On the right of a saw's tilting head, a reducer and servo motor stand out from a steel cheek and need a cover against slurry; this part is its outer side, its bottom and its top ahead of the step, welded to separate 2 mm front, step and rear plates and to a 5 mm frame inside its open edge, which three M5 screws hold to the cheek. The rear plate is bent, so that it is the lower top behind the step too. From the tilt axis the area to be covered on the cheek runs from 195 mm ahead to 198 behind and from 96 below to 228 above, but only 173 above from 8 mm behind the axis rearward. The reducer is 170 mm across and the motor ends 235 mm out from the cheek; the machine's wall can come within 298 mm of the cheek. The yearly need is 60.

One sheet can wrap three sides, so ahead of the step there is no seam between top and side, where water lands. I use 2 mm DC01, laser-cut and bent twice into a U that opens toward the cheek.

The inside is 251 mm deep. That leaves 16 mm beyond the motor, and the outer face at 253 mm stays 45 mm from the wall. The bottom follows the cheek at 96 mm below the axis, 11 mm under the reducer.

The lower bend has a 2 mm inside radius and the upper one 53 mm. The upper bend starts 175 mm above the axis, and the rear part is cut off at 173. The step therefore removes the whole curve there and leaves a flat edge for the rear plate.

The sheet is 397 mm long and reaches 2 mm past the outline at each end, so it covers the edges of the end plates and gives a corner to weld. The finished cover is painted.

The model, in OpenSCAD:

```openscad
// Right cover shell. The tilt axis is at y = 2050, z = 990, and the cheek's outer face at x = 187; y runs to the rear.

$fn = 192;

eps = 0.01;
SHEET = 2;
EDGE_BREAK = 0.3;  // cut edges that a hand meets are brushed at the bench where the piece is too large to tumble
FORK_HALF = 187;
COVER_X = 438;
COVER_R = 53;

edge = EDGE_BREAK;

front = 1855;
step = 2058;
back = 2248;

low = 894;
mid = 1163;
high = 1218;

// Extrudes a sketch in (x, z) over a span of y.
module pad(y0, y1) {
    translate([0, y1, 0]) rotate([90, 0, 0]) linear_extrude(y1 - y0) children();
}

// The room inside the cover from x on, grown towards the sheet's outer face.
module room(grow, x) {
    hull() {
        translate([COVER_X - COVER_R, high - COVER_R]) circle(COVER_R + grow);
        translate([COVER_X - SHEET, low + SHEET]) circle(SHEET + grow);
        translate([x, low - grow]) square([1, high - low + 2 * grow]);
    }
}

// The bent sheet between two cut ends, with its edges broken.
module shell(y0, y1) {
    difference() {
        hull() {
            pad(y0, y1) room(SHEET - edge, FORK_HALF);
            pad(y0 + edge, y1 - edge) room(SHEET, FORK_HALF + edge);
        }

        pad(y0 - 1, y1 + 1) room(0, FORK_HALF - 1);

        // inner edges at the front and rear ends
        hull() {
            pad(y0 - edge - eps, y0 - edge) room(2 * edge, FORK_HALF - 1);
            pad(y0, y0 + edge) room(0, FORK_HALF - 1);
        }
        hull() {
            pad(y1 + edge, y1 + edge + eps) room(2 * edge, FORK_HALF - 1);
            pad(y1 - edge, y1) room(0, FORK_HALF - 1);
        }

        // inner edges beside the fork
        pad(y0 - 1, y1 + 1) polygon([
            [FORK_HALF - edge, low - 2 * edge],
            [FORK_HALF + edge, low],
            [FORK_HALF + edge, high],
            [FORK_HALF - edge, high + 2 * edge]
        ]);
    }
}

union() {
    // full height, up to the step
    shell(front - SHEET, step + SHEET);

    // low part, through to the rear
    difference() {
        shell(front - SHEET, back + SHEET);
        translate([FORK_HALF - 1, front - SHEET - 1, mid])
            cube([COVER_X + SHEET - FORK_HALF + 2, back - front + 2 * SHEET + 2, high + SHEET - mid + 1]);
    }
}
```
